Needed: 200 a year of the planet carrier for the first of two stages in a nutrunner's reducer. It passes 35 N m to the next stage's sun at up to 1,467 rpm, in grease. Heights are from its lower end.

- Three planets, 16 mm over the tips and 8 mm wide, with a 1 mm washer at each end, on 5 x 25.8 mm pins at 15.6 mm radius.
- The driving sun, 18.4 mm over the tips, enters from below to 16.2 mm.
- The driven sun has 21 teeth, module 0.8. Its lower 7 mm, from 16.7 to 23.7 mm, are turned down to 17.6 mm; above that it is 18.4 mm.
- A bronze bush at each end has a pilot of 21.9 x 3 mm and a 31 mm thrust face. The faces are 27.2 mm apart; the upper bush sits in the next carrier, which can lift by another 0.6 mm.
- The ring gear around it has a 44.2 mm bore.

Each pin pushes with 35,000/(3 × 15.6) = 750 N, so it should be held at both ends. A one-piece cage does this without screws. It is turned from heat-treated 42CrMo4 to 43 x 27 mm, which leaves 0.6 mm to the ring all round and 0.2 mm of end play, or 0.8 mm with the next carrier lifted. Each pilot then still reaches at least 2.2 mm into its bore.

Three windows, 18.5 mm wide and 10.2 mm high, are milled from the side, and each planet slides in with its washers. Their 3.25 mm corners still clear the planet's edges. The lower cheek is 6.5 mm thick, the upper 10.3 mm because it also holds the driven sun.

That sun sits in a broached socket 7 mm long. With 21 teeth sharing 4,170 N, each takes about 200 N. The pin holes are reamed through both cheeks in one setting, 0.02 mm under the pins, to keep the planets parallel. Both ends have 22 mm bores for the bushes.

The part in CadQuery (millimetres):

```python
"""First carrier."""

from math import acos, cos, degrees, pi, radians, sin, tan
import cadquery as cq

TIGHT = 0.02  # holes that grip pins
FLOAT = 0.1  # at each end of a planet with its washers
LEAD_IN = 0.4
EDGE = 0.4
MODULE = 0.8
SUN_TEETH = 21
PLANET_TEETH = 18
PLANETS = 3
ORBIT = MODULE * (SUN_TEETH + PLANET_TEETH) / 2
PIN_D = 5
CAGE_L = 8
WASHER_T = 1
FIRST_W = CAGE_L
BUSH_D = 22
BUSH_BORE = 19.2
BUSH_PILOT_H = 3
CARRIER_D = 43
CHEEK = 6.5
WINDOW_W, WINDOW_R, WINDOW_FLOOR = 18.5, 3.25, 3.5
FIRST_WINDOW = FIRST_W + 2 * (WASHER_T + FLOAT)
FIRST_H = 27
BUSH_SINK = BUSH_PILOT_H + 0.3
SUN_STUB_D, SUN_SOCKET_BORE = 17.6, 16
TIP_GAP = 0.2  # on diameter, over the teeth in a socket


def polar(radius, angle):
    return radius * cos(radians(angle)), radius * sin(radians(angle))


def half_section():
    """Half the section of the turned carrier, with every open edge chamfered."""
    outer, bush, bore, socket = (d / 2 for d in (CARRIER_D, BUSH_D, BUSH_BORE, SUN_SOCKET_BORE))
    socket_low, socket_high = CHEEK + FIRST_WINDOW, FIRST_H - BUSH_SINK
    return [
        (outer - EDGE, 0),
        (outer, EDGE),
        (outer, FIRST_H - EDGE),
        (outer - EDGE, FIRST_H),
        (bush + EDGE, FIRST_H),
        (bush, FIRST_H - EDGE),
        (bush, socket_high),
        (socket + EDGE, socket_high),
        (socket, socket_high - EDGE),
        (socket, socket_low + EDGE),
        (socket + EDGE, socket_low),
        (bore, socket_low),
        (bore, BUSH_SINK + EDGE),
        (bore + EDGE, BUSH_SINK),
        (bush, BUSH_SINK),
        (bush, EDGE),
        (bush + EDGE, 0),
    ]


def flank(teeth, radius):
    """Half the angle that a 20 degree involute tooth spans at this radius."""
    pitch_r, pressure = MODULE * teeth / 2, radians(20)
    angle = acos(min(pitch_r * cos(pressure) / radius, 1))
    thickness = MODULE * pi / 2
    return degrees(thickness / (2 * pitch_r) + tan(pressure) - pressure - tan(angle) + angle)


def toothed(teeth, tip_d, root_d):
    """Outline of an involute wheel with a tooth on +x."""
    tip, root = tip_d / 2, root_d / 2
    middle = (3 * root + 2 * tip) / 5
    step = 360 / teeth
    at_tip, at_middle, at_root = (flank(teeth, r) for r in (tip, middle, root))
    wheel = cq.Workplane("XY").moveTo(*polar(root, -at_root))
    for k in range(teeth):
        a = k * step
        wheel = (
            wheel.threePointArc(polar(middle, a - at_middle), polar(tip, a - at_tip))
            .threePointArc(polar(tip, a), polar(tip, a + at_tip))
            .threePointArc(polar(middle, a + at_middle), polar(root, a + at_root))
            .threePointArc(polar(root, a + step / 2), polar(root, a + step - at_root))
        )
    return wheel.close()


carrier = cq.Workplane("XZ").polyline(half_section()).close().revolve(360, (0, 0), (0, 1))

window = (
    cq.Workplane("YZ", origin=(WINDOW_FLOOR, 0, CHEEK + FIRST_WINDOW / 2))
    .rect(WINDOW_W, FIRST_WINDOW)
    .extrude(CARRIER_D / 2)
    .edges("|X")
    .fillet(WINDOW_R)
)
for k in range(PLANETS):
    carrier = carrier.cut(window.rotate((0, 0, 0), (0, 0, 1), 360 * k / PLANETS))

# Pin holes, each with a lead-in, drilled from below
pin_hole = PIN_D - TIGHT
carrier = (
    carrier.copyWorkplane(cq.Workplane(cq.Plane((0, 0, 0), (1, 0, 0), (0, 0, -1))))
    .polarArray(ORBIT, 0, 360, PLANETS)
    .cskHole(pin_hole, pin_hole + 2 * LEAD_IN, 90)
)

sun_socket = toothed(SUN_TEETH, SUN_STUB_D + TIP_GAP, SUN_SOCKET_BORE - 0.02).extrude(FIRST_H)
result = carrier.cut(sun_socket)
```
